A shop counter is closed at the back by two panelled sliding doors that pass each other. This is the upright frame member at a door's outer edge, where the assistant's finger moves it.

- The door is 618 mm high. It runs in track slots 17 mm wide, with the two slots' centres 23 mm apart.
- The frame's cross rails are 42 mm wide and meet this member at its top and bottom ends. Their tenons are 6 mm thick and 9.8 mm long.
- A 6 mm panel fills the frame and needs about 9 mm of lap with 1 mm of room.
- A bought flush pull, 80 × 26 × 10 mm with round ends, goes in the assistant's face at mid-height.
- With the door fully open, only its outer 50 mm stays uncovered.
- Pushing force: up to 20 N.
- The customer sees the other face through glass.
- Seasonal humidity; 120 a year.

The track decides the thickness: 16 mm in a 17 mm slot slides freely and leaves 7 mm between passing doors. I use straight oak, 44 mm wide, so the whole member stays in view when the door is open.

One groove, 6.2 mm wide and 10 mm deep, runs the full length of the inner edge. It takes both the panel and the rails' tenons, so there are no separate mortises to cut.

The pull needs a 10 mm deep recess, which leaves 6 mm of wood in front of it. Its centre lies 17 mm from the outer edge. That leaves 4 mm of wood outside the recess and 4 mm between it and the panel groove; a pull centred on the 44 mm width would break into the groove.

On the customer's side, a 3 mm bevel softens the inner edge and stops near the rails, so the joints keep square shoulders. The bevel and recess are routed after the stock has been planed and grooved.

The model, in CadQuery:

```python
"""Pull stile, laid along X: its outer edge is at Y = 0 and the customer's face is toward +Z."""

import cadquery as cq

HEIGHT = 910
THIN_PLY = 6
FIT = 0.2
LEG_H = 240
FRAME_T = 20
DECK = LEG_H + FRAME_T
TOP_T = 18
TRACK_H = 12
TRACK_DEEP = 5
TRACK_LAP = 6
LIFT = 7
TOP_TRACK_H = TOP_T + TRACK_LAP + LIFT
SLIDER_T = 16
SLIDER_STILE = 44
SLIDER_RAIL = 42
SLIDER_GROOVE = 10
SLIDER_BEVEL = 3
SLIDER_Z = DECK + TRACK_H - TRACK_DEEP
SLIDER_H = HEIGHT - TOP_TRACK_H + TRACK_LAP - SLIDER_Z
PULL_L = 80
PULL_W = 26
PULL_T = 10
PULL_IN = 17

PANEL_SLOT = THIN_PLY + FIT


def member(length, width, thick, slot, deep):
    groove = cq.Workplane("XY", origin=(0, width - deep / 2, 0)).box(length, deep, slot)
    return (
        cq.Workplane("XY")
        .box(length, width, thick, centered=(True, False, True))
        .cut(groove)
    )


def stile(length, width, thick, slot, deep, bevel, rail):
    """Its bevel stops at the rails."""
    radius = bevel + 1
    cutter = (
        cq.Workplane("XY", origin=(0, width + 1, thick / 2))
        .slot2D(length - 2 * rail + 2 * radius, 2 * radius)
        .extrude(-bevel - 0.5, taper=45)
    )
    return member(length, width, thick, slot, deep).cut(cutter)


def make_meeting_stile():
    return stile(SLIDER_H, SLIDER_STILE, SLIDER_T, PANEL_SLOT, SLIDER_GROOVE, SLIDER_BEVEL, SLIDER_RAIL)


pull = (
    cq.Workplane("XY", origin=(0, PULL_IN, -SLIDER_T / 2))
    .slot2D(PULL_L, PULL_W)
    .extrude(PULL_T)
)

result = make_meeting_stile().cut(pull)
```
